- Closes the lower end of the working tube in a mini stepper's oil damper, and carries a refill valve.
- Datum: the flat floor of the damper's base cup, 32.7 mm across inside.
- The working tube has a 25 mm bore and 27 mm outside, and starts 6 mm up. A port in its wall, 16 mm up, must stay open.
- Seal: an O-ring, 21.5 × 2 mm.
- The valve is a loose disc, 22 mm across with a 6.1 mm hole, under a light spring held by an M3 screw and washer. It must pass 8 ml/s upward from the oil round the tube, and shut under pressure.
- The piston rod comes down to 26 mm.
- Load: 1,960 N downward, at up to 40 bar.
- 200,000 a year; no powder-metal press is at hand.

One piece must seat the tube, seal it and guide the valve, with many small channels. Die-cast zinc forms nearly all of this in the mould; only the M3 thread is drilled and tapped.

A ring foot, 11.2 mm across, stands on the floor and carries 1,960 N / 62 mm² = 32 MPa. It holds the flange 4 mm up, so oil can flow beneath. The oil gets there through four notches in the flange's edge, which stop just outside the tube's seat.

Six ports, at least 2.2 mm wide, lead up to a ring channel under the disc. Their 23 mm² pass 8 ml/s at 0.35 m/s.

The 24.9 mm spigot ends at 12 mm, below the wall port. Its groove squeezes the O-ring's cord from 2 to 1.6 mm. A 5.9 mm stem, 5 mm high, guides disc and spring.

CAD program (CadQuery, mm):

```python
"""Foot plug. It stands on the base and seals the inner tube's end; oil passes the notches in its flange."""

import cadquery as cq

BASE_D = 35.7
BASE_T = 1.5
BORE = 25
VALVE_PORTS = 6
VALVE_PORT_R = 7.75
GLAND_D = 21.8
GLAND_W = 2.7
FOOT_SEAT = 6
FOOT_H = 12
STEM_D = 5.9
STEM_H = 5
STEM_THREAD = 7


def revolved(*corners):
    """A round body from its half section (r, z)."""
    return cq.Workplane("XZ").polyline(corners).close().revolve(360, (0, 0), (0, 1))


def round_edge(body, radius, fillet):
    """Fillet the body's circular edge of the given radius."""
    return body.edges("%CIRCLE").filter(lambda e: abs(e.radius() - radius) < 1e-3).fillet(fillet)


def valve_ports(depth):
    """The ring channel in a valve face on z = 0, and the ports that run down from it."""
    r = VALVE_PORT_R
    port = cq.Solid.makeCone(1.1, 1.4, depth)
    ports = (
        cq.Workplane("XY", origin=(0, 0, -depth))
        .polarArray(r, 0, 360, VALVE_PORTS)
        .eachpoint(lambda loc: port.moved(loc))
    )
    return revolved((r - 1.6, 0), (r - 1.5, -1), (r + 1.5, -1), (r + 1.6, 0)).union(ports)


def gland(r, z):
    """The corners of an O-ring's groove about the height z, upward."""
    return (r, z - GLAND_W / 2), (GLAND_D / 2, z - GLAND_W / 2), (GLAND_D / 2, z + GLAND_W / 2), (r, z + GLAND_W / 2)


tapped = True

r, spigot, stem, top = BASE_D / 2 - BASE_T - 0.15, BORE / 2 - 0.05, STEM_D / 2, FOOT_H + STEM_H
part = revolved(
    (0, FOOT_SEAT - 0.5), (3.2, FOOT_SEAT - 0.5), (3.4, 0), (5.6, 0), (5.8, FOOT_SEAT - 2),
    (r - 0.05, FOOT_SEAT - 2), (r, FOOT_SEAT), (spigot, FOOT_SEAT),
    *gland(spigot, (FOOT_SEAT + FOOT_H) / 2),
    (spigot, FOOT_H), (stem, FOOT_H), (stem - 0.1, top), (0, top),
)
part = round_edge(part, 3.2, 1)
part = round_edge(part, 5.8, 0.4)

part = part.cut(valve_ports(FOOT_H - FOOT_SEAT + 2).translate((0, 0, FOOT_H)))

notch = cq.Solid.makeCone(4.2, 4, FOOT_SEAT)
notches = cq.Workplane("XY").polarArray(r + 2, 45, 360, 4).eachpoint(lambda loc: notch.moved(loc))
part = part.cut(notches)

if tapped:
    thread = revolved((0, -2.25), (1.25, -1.5), (1.25, 0), (1.5, 0), (1.5, STEM_THREAD), (0, STEM_THREAD))
    part = part.cut(thread.translate((0, 0, top - STEM_THREAD)))

result = part
```
